Design the top of a stacker's moving inner mast, where the lift rams push and the chain wheels hang. Use the truck's centreline for x; y runs toward the forks.

The two channels below it occupy x = 277 to 337 on each side and y = 70 to 190. Ram rods of 35 mm come up at (±300, 22), with an M12 thread in each end, and push with 18 kN each. Chain wheels hang underneath at (±240, 85) and pull down with 15 kN each. A light cable pulley has its hanger near (-125, 95).

When the mast is down, the plate sinks between the flanges of the outer mast, which are 680 apart. Rods and channels may be a few millimetres out of line. The truck works indoors and gets rough treatment. We build 200 a year.

The rods push 48 mm ahead of the channels, so this is a bending job: 18 kN × 48 = 0.86 kN m at each side. The channel that holds the plate is only 60 mm wide, so we count no more than that width of plate. At 20 thick that strip has a modulus of 4.0 cm³ and about 216 MPa. S355 of this thickness yields at 345 MPa, so it holds with a factor of 1.6.

A plain rectangle, 674 × 203, does everything. Its width is that of the channels and leaves 3 mm to the outer mast's flanges on each side. It runs 8 mm past the channels at the back, as a ledge for the weld. At the front it ends at y = -5, so that a 37 mm washer round the rod's bolt bears fully.

The two bolt holes are 16 mm for M12, which lets the rods find their own line under large washers. The rest hangs by welds, so no more holes are needed. The blank is plasma cut, drilled, and powder coated with the mast.

CAD program (OpenSCAD, mm):

```openscad
// Head plate.

$fn = 96;

MAST_Y = 130;
CHANNEL_W = 120;
MAST_BACK = MAST_Y + CHANNEL_W / 2;
RAM_X = 300;
RAM_Y = 22;
INNER_MAST_X = 337;
HEAD_T = 20;
ROOMY_12 = 16;  // holes under washers, where a bolt meets a weldment's tolerance
eps = 0.01;

module block(x0, x1, y0, y1, z0, z1) {
    translate([x0, y0, z0])
        cube([x1 - x0, y1 - y0, z1 - z0]);
}

module holes(d, points, start, end) {
    for (p = points)
        translate([p[0], p[1], start - eps])
            cylinder(d = d, h = end - start + 2 * eps);
}

difference() {
    block(-INNER_MAST_X, INNER_MAST_X, -5, MAST_BACK + 8, 0, HEAD_T);
    holes(ROOMY_12, [for (x = [-RAM_X, RAM_X]) [x, RAM_Y]], 0, HEAD_T);
}
```
